An upright exhaust condenser, about 15 kg when full of water, stands in the rear bay of an oven and needs one bracket to carry it on a frame rail. Taking the condenser's axis as the datum, its shell is a 129 mm tube with a 1.5 mm wall, and the rail is a 40 mm square tube running crosswise from 72 to 112 mm in front, with M5 threads in its top face 92 mm in front and 65 mm to either side. The rear panel is 89 mm behind the axis, the bay is warm and dry, a bellows at the gas inlet takes small errors of position, and 120 ovens are built a year.

The shell can pass straight through a flat plate that lies on the rail, so the bracket needs no fold. I cut it by laser from 3 mm stainless 304, which welds to the shell as like metal.

The weight hangs 72 mm behind the rail's edge: 15 x 9.81 x 72 = 10,600 N·mm. The plate is 160 mm wide there, so its section modulus is 160 x 3² / 6 = 240 mm³ and the stress 44 MPa, far below the steel's yield.

- **Shell hole:** 129.1 mm, a close fit for a weld all round. A band of 15 mm remains at the sides and back.
- **Back:** rounded to 80 mm radius, 9 mm clear of the rear panel.
- **Front:** straight and as deep as the rail, so the plate bears on its full width.
- **Screw holes:** two of 6.5 mm, which let the condenser shift 0.75 mm each way to suit its pipes.

The model, in OpenSCAD:

```openscad
// Condenser mount.

$fn = 180;

ROOMY_5 = 6.5;  // clearance hole for an M5 screw
TUBE = 40;
PLATE_T = 3;  // thickness of the bracket's sheet
TRAP_RAIL_Y = 1248;
COOLER_Y = 1340;
SHELL_D = 129;
WELD_FIT = 0.1;
MOUNT_W = 160;
MOUNT_HOLES = 130;
CORNER_R = 6;
SIDES = [-1, 1];
eps = 0.1;

near = TRAP_RAIL_Y - TUBE / 2 - COOLER_Y;

module outline() {
    difference() {
        hull() {
            circle(d = MOUNT_W);
            for (s = SIDES)
                translate([s * (MOUNT_W / 2 - CORNER_R), near + CORNER_R])
                    circle(r = CORNER_R);
        }
        circle(d = SHELL_D + WELD_FIT);
    }
}

module mount() {
    difference() {
        linear_extrude(PLATE_T) outline();
        for (s = SIDES)
            translate([s * MOUNT_HOLES / 2, TRAP_RAIL_Y - COOLER_Y, -eps])
                cylinder(d = ROOMY_5, h = PLATE_T + 2 * eps);
    }
}

mount();
```
